Inside a lobby robot's gesturing arm, this part joins the plastic shells to the shoulder shaft. Sizes are in mm from the shaft's axis, x down the arm and y forward. The shaft ends in a 30 mm flange with an M8 stud and a 4 mm dowel, 10.5 from the axis and straight behind it when the arm hangs 27 degrees forward. A nut on a 16 mm washer clamps the part. The shells are screwed through it with 2.9 mm screws at (45, 0), (92, 1), (142, 8) and (205, 25), and their seats are 5 apart. Inside, the shells leave at least 33 to each side of the arm's middle line, which bends forward below the elbow. A visitor may pull the lowest screw point sideways, along the shaft, with 100 N. Left and right arms together need 600 a year.

The sideways pull decides this part, since it bends a flat plate the weak way: 100 N at 205 mm gives 20.5 N m at the hub. Across the 8.1 mm hub hole, 35.9 mm of width is left. At 5 mm thick that gives 137 MPa, about half of what 6061-T6 holds; 3 mm would reach 380 MPa and bend for good. Five millimetres also fills the space between the shells' seats.

The outline follows the load: 44 mm wide round the hub, 34 at the elbow and narrower at the hand, with the forward bend of the arm built in. A flat plate needs only a laser cut, and then its holes drilled in a jig. The dowel hole is reamed, because it sets the arm's angle. The four shell holes are 3.2 mm. All holes go right through, so the same plate fits both arms.

CAD program (build123d, mm):

```python
"""Arm spine."""

import math
from collections import namedtuple
from build123d import *

LEAD_IN = 0.3
DOWEL = (4, 10)
ARM_LEAN = 27
ELBOW = 115
ARM_SCREWS = {"upper": [(45, 0), (92, 1)], "fore": [(142, 8), (205, 25)]}
SPINE_T = 5
SPINE_R = 22
ARM_DOWEL_R = 10.5


def sin(a):
    return math.sin(math.radians(a))


def cos(a):
    return math.cos(math.radians(a))


def tan(a):
    return math.tan(math.radians(a))


def polar(r, angles, x=0, y=0):
    return [(x + r * cos(a), y + r * sin(a)) for a in angles]


DOWN = (0, 0, -1)
Bore = namedtuple("Bore", "at along d depth tap tap_depth ream sink", defaults=(0, 0, 0, 0))


def on(points, z):
    return [(x, y, z) for x, y in points]


def drilled(points, along, d, depth, sink=0):
    return [Bore(tuple(p), tuple(along), d, depth, sink=sink) for p in points]


def reamed(points, along, d, depth):
    return [Bore(tuple(p), tuple(along), round(d - (0.5 if d > 20 else 0.2 if d > 5 else 0.1), 1), depth, ream=d, sink=d + 2 * LEAD_IN) for p in points]


def drill(holes):
    """Cuts holes into the part being built."""
    tools = []
    for h in holes:
        r, wide, cone = h.d / 2, (h.tap or h.ream or h.d) / 2, h.d / 2 / tan(59)
        step = -h.tap_depth if h.tap else 1 - h.depth if h.ream else -h.depth
        mouth = [(h.sink / 2 + 1, 1), (wide, wide - h.sink / 2)] if h.sink else [(wide, 0.2)]
        outline = [(0, mouth[0][1]), *mouth, (wide, step), *([(r, step), (r, -h.depth)] if wide > r else []), (0, -h.depth - cone)]
        tools.append(Plane(h.at, z_dir=-Vector(h.along)) * Solid.revolve(Face(Wire.make_polygon([(x, 0, z) for x, z in outline])), 360, Axis.Z))
    add(tools, mode=Mode.SUBTRACT)


SPINE_SCREWS = ARM_SCREWS["upper"] + ARM_SCREWS["fore"]
SPINE_HOLES = (drilled([(0, 0, SPINE_T / 2)], DOWN, 8.1, SPINE_T + 1) + drilled(on(SPINE_SCREWS, SPINE_T / 2), DOWN, 3.2, SPINE_T + 1)
               + reamed(on(polar(ARM_DOWEL_R, [270 - ARM_LEAN]), SPINE_T / 2), DOWN, DOWEL[0], SPINE_T + 2))

x, y = SPINE_SCREWS[-1]
with BuildPart() as spine:
    with BuildSketch() as outline:
        with BuildLine():
            ThreePointArc((0, SPINE_R), (-SPINE_R, 0), (0, -SPINE_R))
            Polyline((0, -SPINE_R), (ELBOW, -14), (x + 12, y - 6), (x + 6, y + 13), (ELBOW, 20), (0, SPINE_R))
        make_face()
        fillet(outline.vertices().sort_by(Axis.X)[-2:], 6)
    extrude(amount=SPINE_T / 2, both=True)
    drill(SPINE_HOLES)

result = spine.part
```
